- Cushions the end of a drone's leg on landing and keeps it from slipping or digging in.
- Leg: carbon tube, 7 mm outside and 5 inside, cut square, standing 33° off vertical at the front of the drone and 28° at the rear.
- In a hard landing the ground pushes up with 145 N.
- It must go on by hand, stay on in flight, and come off when a leg is changed.
- Ground: rock, grass, tarmac; 0 to 35 °C.
- 600 a year.

At 600 a year a small two-part mould pays, and a moulded foot has no layers to split. I use TPU of 95 Shore A: soft enough to cushion, and tough on rock.

The leg meets the ground at a slant, so the foot is a ball, 15 mm across, that touches in the same way at any angle. The mould parts at its equator, and a core pin forms the bore.

The bore is 6.8 for the 7 mm tube, so the foot grips by its own stretch and needs no glue. A small chamfer at the mouth helps it on. The tube goes in 7.5 mm and stops 2.5 past the ball's centre, which leaves 5 mm of TPU beyond it on the axis and about 3 round its sharp edge.

Eight ribs, 1.4 wide and 0.5 high, run from pole to mouth for grip. The gate lies on one of them.

CAD program (CadQuery, mm):

```python
"""Foot. Soft, and pushed onto the leg. z runs down the leg; the ball's centre is the origin."""

import cadquery as cq

FOOT_D, FOOT_BORE, FOOT_PAST, FOOT_RIBS, FOOT_RIB = 15, 6.8, 2.5, 8, (1.4, 0.5)

mouth = -FOOT_D / 3

ribs = cq.Workplane("XY")
for k in range(FOOT_RIBS // 2):
    rib = cq.Workplane("XY").box(3 * FOOT_D, FOOT_RIB[0], 2 * FOOT_D)
    ribs = ribs.add(rib.rotate((0, 0, 0), (0, 0, 1), 360 / FOOT_RIBS * k))
ribs = ribs.combine()

ball = cq.Workplane("XY").sphere(FOOT_D / 2 - FOOT_RIB[1]).rotate((0, 0, 0), (0, 0, 1), 15)
below = cq.Workplane("XY", origin=(0, 0, -FOOT_D)).box(
    2 * FOOT_D, 2 * FOOT_D, FOOT_D + mouth, centered=(True, True, False)
)
bore = cq.Workplane("XY", origin=(0, 0, mouth)).circle(FOOT_BORE / 2).extrude(FOOT_PAST - mouth)

foot = (
    cq.Workplane("XY")
    .sphere(FOOT_D / 2)
    .intersect(ribs)
    .union(ball)
    .cut(below)
    .cut(bore)
    .faces("<Z")
    .edges(cq.selectors.RadiusNthSelector(0))
    .chamfer(0.6)
)

result = foot
```
